Two of these hold a long splash hood over a roller brush. The hood is 1.5 mm aluminium sheet, and people will grab its far lip to swing the whole head: allow 100 N there, shared by the two.

Take the brush's axis as origin, x across and z up. The hood's inner face is an arc of 97 mm radius round x = 4, z = 8; it starts at x = -80, z = -41 and runs up and over through 78°. Its lip ends at about x = -31, z = 134. Below is a beam with its flat top at z = -105, 40 mm wide and centred on x = 0, with slots for M5 nuts at x = ±10. The brush is 146 mm in diameter and must run free. It all works in spray; 800 a year.

The lip is 239 mm above the beam, so half of 100 N bends each strap with 12 N·m where it is screwed down. A strap 50 mm wide and 5 thick sees 64 MPa at its screw hole (11,950 / 185 mm³). At 3 mm it would see 179 MPa, about what 5052-H32 yields at.

It is the same alloy as the hood, because the two are welded along the strap's edges. The blank is laser-cut and rolled so that its outer face has the hood's 97 mm radius, over 72° of the arc. That long contact spreads the load into thin sheet.

Below the arc it runs straight on, then bends 60° to lie flat on the beam, with an inside radius of 8 mm for the thick metal. Two 5.5 mm holes match the slots. The strap's inner face stays 84.5 mm from the axis, 11.5 mm clear of the bristles.

The model, in build123d:

```python
"""Hood strap."""

import math
from build123d import *

CLEAR = {3: 3.4, 4: 4.5, 5: 5.5, 6: 6.6, 8: 8.5, 10: 10.5}
BAR_W = 20
BAR_H = 40
SLOTS = (-BAR_H / 4, BAR_H / 4)  # the two slots in the beam's top
BEAM_Z = -115
BEAM_TOP = BEAM_Z + BAR_W / 2
HOOD_CENTRE = (4, 8)
HOOD_R = 97
HOOD_FROM = 210
HOOD_START = (HOOD_CENTRE[0] + HOOD_R * math.cos(math.radians(HOOD_FROM)), HOOD_CENTRE[1] + HOOD_R * math.sin(math.radians(HOOD_FROM)))
STRAP_W = 50
STRAP_T = 5
STRAP_ARC = 72
STRAP_BEND = 8
STRAP_END = 19
X = Vector(1, 0, 0)
Y = Vector(0, 1, 0)
DOWN = (Align.CENTER, Align.CENTER, Align.MAX)


def strip_path(start, heading, steps, t):
    """Stations (point, heading) along one face of a folded strip; the metal lies to the left. A step is a flat's length or (angle, inside radius)."""
    stations = [(Vector(*start), heading)]
    for step in steps:
        point, heading = stations[-1]
        ahead, left = X.rotate(Axis.Z, heading), Y.rotate(Axis.Z, heading)
        if isinstance(step, tuple):
            arm = left * (step[1] + t if step[0] > 0 else -step[1])
            stations.append((point + arm - arm.rotate(Axis.Z, step[0]), heading + step[0]))
        else:
            stations.append((point + ahead * step, heading))
    return stations


def folded(start, heading, steps, t):
    """Section of a folded strip."""
    stations = strip_path(start, heading, steps, t)
    with BuildSketch(mode=Mode.PRIVATE) as section:
        with BuildLine():
            for off in (0, t):
                points = [(p + Y.rotate(Axis.Z, h) * off, X.rotate(Axis.Z, h)) for p, h in stations]
                for step, (a, ahead), (b, _) in zip(steps, points, points[1:]):
                    if isinstance(step, tuple):
                        TangentArc(a, b, tangent=ahead)
                    else:
                        Line(a, b)
            for p, h in (stations[0], stations[-1]):
                Line(p, p + Y.rotate(Axis.Z, h) * t)
        make_face()
    return section.sketch


def sunk(d, depth):
    Cylinder(d / 2, depth, align=DOWN, mode=Mode.SUBTRACT)


turn = 270 - HOOD_FROM
top = Vector(*HOOD_CENTRE) + Vector(HOOD_R, 0).rotate(Axis.Z, HOOD_FROM - STRAP_ARC)
knee = (STRAP_BEND + STRAP_T) * math.tan(math.radians(turn / 2))
slant = (HOOD_START[1] - BEAM_TOP) / math.sin(math.radians(turn))
foot = STRAP_END - HOOD_START[0] - slant * math.cos(math.radians(turn))
with BuildPart() as strap:
    with BuildSketch(Plane.XZ):
        add(folded((top.X, top.Y), HOOD_FROM - STRAP_ARC + 90, [(STRAP_ARC, HOOD_R - STRAP_T), slant - knee, (turn, STRAP_BEND), foot - knee], STRAP_T))
    extrude(amount=STRAP_W / 2, both=True)
    with Locations(*[(x, 0, BEAM_TOP + STRAP_T) for x in SLOTS]):
        sunk(CLEAR[5], STRAP_T)

result = strap.part
```
